A robot's link turns on a pin held in a fork. On the side where the pin is pushed through, a sleeve fills the gap between pin and fork. Datum: the link's middle plane, distances along the pin.
- The fork's cheek runs from 40 to 69 mm, with a 60 mm bore.
- The pin is ground to 50.01 mm and goes in after the sleeve.
- The sleeve backs the bearing's inner ring at 28 mm. At its other end, a 0.5 mm shim lies between it and a cap at 69 mm.
- A lip seal for a 60 mm shaft runs on it between 28.5 and 36.5 mm.
- The cheek carries up to 53 kN across the pin, reversing, without play.
- 1,200 a year.

The load reverses, so any play would hammer. I press the sleeve into the cheek: it is ground to 60.05 mm for the 60 mm bore. Pressing squeezes its own bore, so that is ground to 50.02 mm beforehand and closes on the pin.

Its length is 40.5 mm, from the bearing ring at 28 to the shim at 68.5. The load spreads over 50 × 28.5 mm in the cheek, 37 MPa, which plain C45 bears unhardened.

Hollow bar saves most of the boring. The outside is ground along its full length, which serves the press fit and the seal's lip together. A 1 mm chamfer at each end outside leads it into the fork and the seal. Inside, 0.5 mm leads guide the pin.

The part in build123d (millimetres):

```python
"""Link sleeve."""

from functools import cache
from typing import NamedTuple
from build123d import *

Y = Vector(0, 1, 0)
Z = Vector(0, 0, 1)
PITCH = {3: 0.5, 4: 0.7, 5: 0.8, 6: 1, 8: 1.25, 10: 1.5, 12: 1.75, 16: 2, 20: 2.5}
TAP_DRILL = {3: 2.5, 4: 3.3, 5: 4.2, 6: 5, 8: 6.8, 10: 8.5, 12: 10.2, 16: 14, 20: 17.5}
PRESS = -0.03
PUSH = 0.02
SHIM = 0.5  # under the pivot's cap; picked from 0.2 to 1 at assembly


def level(axis, s=0):
    """The plane square to X, Y or Z at s; its coordinates are (y, z), (x, z) or (x, y). An axis may also slant between X and Z; y then comes first."""
    if axis.X and axis.Z:
        return Plane(axis * s, Y, axis)
    return Plane.YZ.offset(s) if axis.X else Plane.XZ.offset(-s) if axis.Y else Plane.XY.offset(s)


class Pivot(NamedTuple):
    """Two tapered roller bearings in an eye, carried by stepped pins that are pressed into the fork."""
    pin: float
    sleeve: float  # the pin's head, and the sleeve on a through pin's far end
    race: float
    width: float
    eye: float  # half widths: the eye, then the fork inside and outside
    gap: float
    fork: float
    r: float
    cap: float
    cap_thick: float
    seal: float  # the width of the lip seal outside each bearing


LINK_PIVOT = Pivot(50, 60, 80, 20, 36, 40, 69, 58, 110, 8, 8)
PIN_PRESS = 0.05


def outline(corners, plane=Plane.XY):
    """A sketch through corners (u, v) or (u, v, radius)."""
    with BuildSketch(plane) as sketch:
        Polygon(*[c[:2] for c in corners], align=None)
        for u, v, r in (c for c in corners if len(c) > 2 and c[2]):
            fillet(sketch.vertices().sort_by_distance((u, v, 0))[0], r)
    return sketch.sketch


def discs(centres, d, plane):
    with BuildSketch(plane) as sketch:
        with Locations(*centres):
            Circle(d / 2)
    return sketch.sketch


def turned(profile, axis=Z, centre=(0, 0), mode=Mode.ADD):
    """Revolves corners (radius, distance along axis)."""
    plane = level(axis)
    origin = plane.from_local_coords(centre)
    revolve(outline(profile, Plane(origin, plane.x_dir, plane.x_dir.cross(axis))), Axis(origin, axis), mode=mode)


def tube(bore, d, z0, z1, edge=0):
    """The profile of a ring or rod, with its outer edges chamfered."""
    r = d / 2
    outer = [(r - edge, z0), (r, z0 + edge), (r, z1 - edge), (r - edge, z1)] if edge else [(r, z0), (r, z1)]
    return [(bore / 2, z0), *outer, (bore / 2, z1)]


def drill_depth(h):
    """How deep the drill's full diameter goes."""
    return h.way or h.depth + (3 * PITCH[h.d] if h.kind == "tap" else 0.5 if h.kind == "ream" else 0)


def drill_size(h):
    return TAP_DRILL[h.d] if h.kind.startswith("tap") else h.d - 0.2 if h.kind == "ream" else h.d


def machined(seats=(), holes=()):
    """Cuts seats and holes into the part that is being built."""
    for seat in seats:
        with BuildSketch(level(seat.out, seat.s)) as sketch:
            a, b = Vector(seat.centre), Vector(seat.to or seat.centre)
            if seat.to:
                SlotCenterPoint((a + b) / 2, b, seat.d)
            else:
                with Locations(a):
                    Circle(seat.d / 2)
                    if seat.kind == "spigot":
                        Circle(seat.cored / 2, mode=Mode.SUBTRACT)
        extrude(sketch.sketch, seat.rise, dir=seat.out, mode=Mode.SUBTRACT)
        if seat.lead:
            (r, into), mouth = (seat.cored / 2, -1) if seat.kind == "spigot" else (seat.d / 2, 1), seat.s * sum(seat.out) + seat.rise - 1
            turned([(r - into, mouth - seat.lead - 1), (r + into * (seat.lead + 0.5), mouth + 0.5), (r - into, mouth + 0.5)], seat.out, seat.centre, Mode.SUBTRACT)
    for h in holes:
        plane = level(h.out, h.s)
        if h.sink:
            extrude(discs(h.pattern, h.sink[0], plane), h.sink[1], dir=h.out, mode=Mode.SUBTRACT)
        extrude(discs(h.pattern, h.d, plane), h.depth, dir=-h.out, mode=Mode.SUBTRACT)
        if h.kind == "blind":
            floor = h.s * sum(h.out) - h.depth
            turned([(0, floor), (h.d / 2, floor), (0, floor - 0.3 * h.d)], h.out, h.pattern[0], Mode.SUBTRACT)
        if drill_depth(h) > h.depth:
            extrude(discs(h.pattern, drill_size(h), plane), drill_depth(h), dir=-h.out, mode=Mode.SUBTRACT)


def sleeve_profile(p):
    """Pressed into the fork, its bore closes on the pin."""
    z0, z1 = p.eye - p.seal, p.fork - SHIM
    return [*tube(0, p.sleeve + PIN_PRESS, z0, z1, 1)[1:-1], *bore_wall(p.pin, z0, z1, PUSH)]


def lathe_part(profile, holes=(), seats=()):
    with BuildPart() as part:
        turned(profile)
        machined(seats, holes)
    return part.part


@cache
def make_link_sleeve():
    return lathe_part(sleeve_profile(LINK_PIVOT))


def bore_wall(d, z0, z1, fit=PRESS):
    """The wall of a bore from z1 down to z0, with its lead-ins."""
    r = (d + fit) / 2
    return [(r + 0.5, z1), (r, z1 - 0.5), (r, z0 + 0.5), (r + 0.5, z0)]


result = make_link_sleeve()
```
